Two equal gears in a toy's kicker, 200,000 a year, step the speed down between a motor's one-start worm and a 48-tooth gear, all in module 0.5 with a 20° pressure angle. Each turns on a fixed 2 mm steel pin between bosses 4.0 mm apart; the worm's axis lies 7.1 mm from the first pin and must turn 20 times for one turn, the second pin lies 7.5 mm from the first and its gear turns at half the speed, and the 48-tooth gear lies 14.5 mm from the second pin and turns 4.8 times slower still. Its teeth are 1.8 mm wide, of which 1.6 mm meet the gear that drives it. The first gear's large teeth sweep 0.2 mm past the second's face, and a stalled motor puts up to 91 mNm on the 48-tooth gear, or 7.6 N on the teeth that drive it.

Half speed at 7.5 mm in module 0.5 gives 20 and 10 teeth. The 20 teeth also suit the worm, and the 10 teeth suit the 48-tooth gear at 14.5 mm. One compound gear therefore fits both places and needs one tool.

It is moulded in acetal, which runs on a steel pin without a bush. The bore is 2.1 mm. The large teeth are 1.8 mm wide and the small ones stand 2.0 mm beyond them, so the 3.8 mm length has 0.2 mm of play between the bosses.

The small teeth are shifted outward by 0.3 module and the large ones inward by as much. That strengthens the weaker gear and keeps the standard distances. With a form factor of 0.3, the stalled motor gives 7.6 / (1.6 × 0.5 × 0.3) ≈ 32 MPa over the 1.6 mm that mesh, about half of acetal's strength.

The gate lies in a dimple 0.4 mm deep in the large face, so its scar can't touch the gear that sweeps past.

The model, in build123d:

```python
"""Kick gear."""

import math
from functools import cache
from build123d import *

DRAFT = 0.7  # degrees, where a post or hole isn't given its own
GATE_DIMPLE = (2.8, 0.95, 0.4)  # in the large teeth's face: off the axis, radius, depth
BORE_R = 1.05  # running on a pin
MODULE, PRESSURE_ANGLE, SHIFT, BACKLASH, FACE = 0.5, 20, 0.3, 0.07, 1.8
PINION_TEETH = 10
KICK_TEETH = 20


def tan(degrees):
    return math.tan(math.radians(degrees))


def polar(radius, degrees, about=(0, 0)):
    return (about[0] + radius * math.cos(math.radians(degrees)), about[1] + radius * math.sin(math.radians(degrees)))


def moved(at, x, y, z=0):
    return Plane(at.from_local_coords((x, y, z)), x_dir=at.x_dir, z_dir=at.z_dir)


def turned(profile, at=Plane.XY):
    """A body of revolution from (radius, height) corners."""
    with BuildPart() as body:
        with BuildSketch(Plane.XZ):
            with BuildLine():
                Polyline(*profile, close=True)
            make_face()
        revolve(axis=Axis.Z)
    return at * body.part.solid()


def post(at, radius, start, end, draft=DRAFT):
    """A round post or hole that has its radius at start and widens toward end."""
    return turned([(0, start), (radius, start), (radius + abs(end - start) * tan(draft), end), (0, end)], at)


def level(z, way=1):
    """A level frame that looks up or down."""
    return Plane((0, 0, z), x_dir=(1, 0, 0), z_dir=(0, 0, way))


def tooth_half_angle(teeth, shift, radius):
    pitch, slant = MODULE * teeth / 2, math.radians(PRESSURE_ANGLE)
    rolled = math.acos(min(pitch * math.cos(slant) / radius, 1))
    thick = MODULE * (math.pi / 2 + 2 * shift * math.tan(slant)) - BACKLASH
    return math.degrees(thick / (2 * pitch) + math.tan(slant) - slant - math.tan(rolled) + rolled)


@cache
def teeth_outline(teeth):
    """Involute teeth, one of them on +X. Pinions are shifted out, and wheels in."""
    shift = SHIFT if teeth == PINION_TEETH else -SHIFT
    root, tip = MODULE * (teeth / 2 + shift - 1.25), MODULE * (teeth / 2 + shift + 1)
    flank = [(r, tooth_half_angle(teeth, shift, r)) for r in (root, (root + tip) / 2, tip)]
    with BuildSketch() as outline:
        with BuildLine():
            for k in range(teeth):
                rising, falling = ([polar(r, 360 * k / teeth + way * half) for r, half in flank] for way in (-1, 1))
                ThreePointArc(*rising)
                Line(rising[-1], falling[-1])
                ThreePointArc(*falling)
                Line(falling[0], polar(root, 360 * (k + 1) / teeth - flank[0][1]))
        make_face()
    return outline.sketch.face()


def pin_hole(radius=BORE_R):
    return post(Plane.XY, radius, -20, 20, 0)


def gate_dimple(face):
    """A pin gate's scar lies sunk in it, clear of what runs past the face."""
    off, radius, depth = GATE_DIMPLE
    return post(moved(face, off, 0), radius, -depth, 0, 10)


teeth = KICK_TEETH

with BuildPart() as gear:
    extrude(teeth_outline(teeth), FACE, dir=(0, 0, 1))
    extrude(teeth_outline(PINION_TEETH), 2 * FACE + 0.2, dir=(0, 0, 1))
    add([pin_hole(), gate_dimple(level(0, -1))], mode=Mode.SUBTRACT)

result = gear.part
```
